On top of a slide's carriage, this part carries the buyer's load across a fixed cover.
- Carriage: two flat-topped wings, 100 mm long, from 33.5 to 44 mm either side of the centre line. They hold M5 threads, 13 mm deep, at (±35, ±38) mm from the middle, and 4 mm dowels at (0, ±38) that stand out 4 mm.
- Cover: its top runs 2 mm below the wings' tops, between them.
- Load: up to 20 kg and 720 N along the slide. It is fixed with M5 screws and located by two 4 mm pins, so that it returns to its place. A screw that is too long must not reach the cover.
- Nothing may stand above the load face, which may lie up to 21 mm over the wings.
- 300 a year.

Strength asks little: 20 kg in the middle of the 67 mm gap gives 196 x 67 / 4 = 3,280 N mm, or 2 MPa in a plate 100 wide and 10 thick. The holes set the thickness. An M5 head sunk 5.5 mm leaves 4.5 under it, and a 10 mm hole can serve a dowel from below and a load pin from above, 5 mm each.

Both dowel holes are therefore reamed right through at 4.04 mm. Underneath, one is widened to a slot across the slide, so the dowels' pitch cannot bind. Above, both stay round for the load's pins.

The load's four M5 threads lie at (±20, ±38), over the wings. A long screw meets solid metal there and never the cover.

The plate is 100 x 88 mm, flush with the wings outside, milled from 6061-T6 on both faces and anodised.

The part in build123d (millimetres):

```python
"""Table. Bridges the cover. Its dowel holes are reamed through: their upper 5 mm take the two 4 mm pins of the load"""

import math
from build123d import *

WIDTH = 88
EDGE = 0.5
CLEAR = {3: 3.4, 4: 4.5, 5: 5.5}
CBORE_D = 9
DOWEL_L = 10
DOWEL_IN = 6
DOWEL_DRILL = 3.8
DOWEL_SLIP = 4.04
DOWEL_SLOT = 5
CARRIAGE_L = 100
TABLE_T = 10
TABLE_PITCH = (70, 76)
TABLE_CBORE_H = 5.5
FIXTURE_PITCH = 40  # four M5 for the load, over the wings, where no screw can reach the cover
SLIP_DEPTH = (DOWEL_L - DOWEL_IN + 1, DOWEL_L - DOWEL_IN + 2.5)


def grid(x_pitch, y_pitch, nx=2, ny=2, centre=(0, 0)):
    return [(centre[0] + (i - (nx - 1) / 2) * x_pitch, centre[1] + (j - (ny - 1) / 2) * y_pitch) for i in range(nx) for j in range(ny)]


TABLE_SCREWS = grid(*TABLE_PITCH)
TABLE_DOWELS = grid(0, TABLE_PITCH[1], 1)
FIXTURE_SCREWS = grid(FIXTURE_PITCH, TABLE_PITCH[1])
ON_END = (Align.CENTER, Align.CENTER, Align.MIN)


def spots(plane, points):
    return [plane.location * Pos(*point) for point in points]


def blind_hole(size, drill, depths):
    """The room of a blind hole below z = 0: thread or seat at full size, then the drill with its 118 degree point."""
    full, deep = depths
    with BuildPart() as room:
        with BuildSketch(Plane.XZ):
            Polygon((0, 0), (0, -deep - drill / 2 * math.tan(math.radians(31))), (drill / 2, -deep), (drill / 2, 0), align=None)
            Rectangle(size / 2, full, align=(Align.MIN, Align.MAX))
        revolve(axis=Axis.Z)
    return room.part


def reamed_hole(size, depths):
    return blind_hole(size, DOWEL_DRILL, depths)


def dowel_sockets(hole, slot):
    """The room for a pair of dowels above z = 0: a hole that locates, and a slot toward it that takes up their pitch."""
    with BuildPart() as room:
        with Locations(Pos(*hole) * Rot(180, 0, 0)):
            add(reamed_hole(DOWEL_SLIP, SLIP_DEPTH))
        with BuildSketch():
            with Locations(slot):
                SlotOverall(DOWEL_SLOT, DOWEL_SLIP, rotation=90 * (hole[0] == slot[0]))
        extrude(amount=SLIP_DEPTH[0])
    return room.part


with BuildPart() as table:
    Box(CARRIAGE_L, WIDTH, TABLE_T, align=ON_END)
    chamfer(table.edges().group_by(Axis.Z)[0] + table.edges().group_by(Axis.Z)[-1], EDGE)
    with Locations(*spots(Plane.XY.offset(TABLE_T), TABLE_SCREWS)):
        CounterBoreHole(CLEAR[5] / 2, CBORE_D / 2, TABLE_CBORE_H)
    with Locations(*FIXTURE_SCREWS):
        Hole(5 / 2)
    add(dowel_sockets(*TABLE_DOWELS), mode=Mode.SUBTRACT)
    with Locations(*TABLE_DOWELS):
        Hole(DOWEL_SLIP / 2)

result = table.part
```
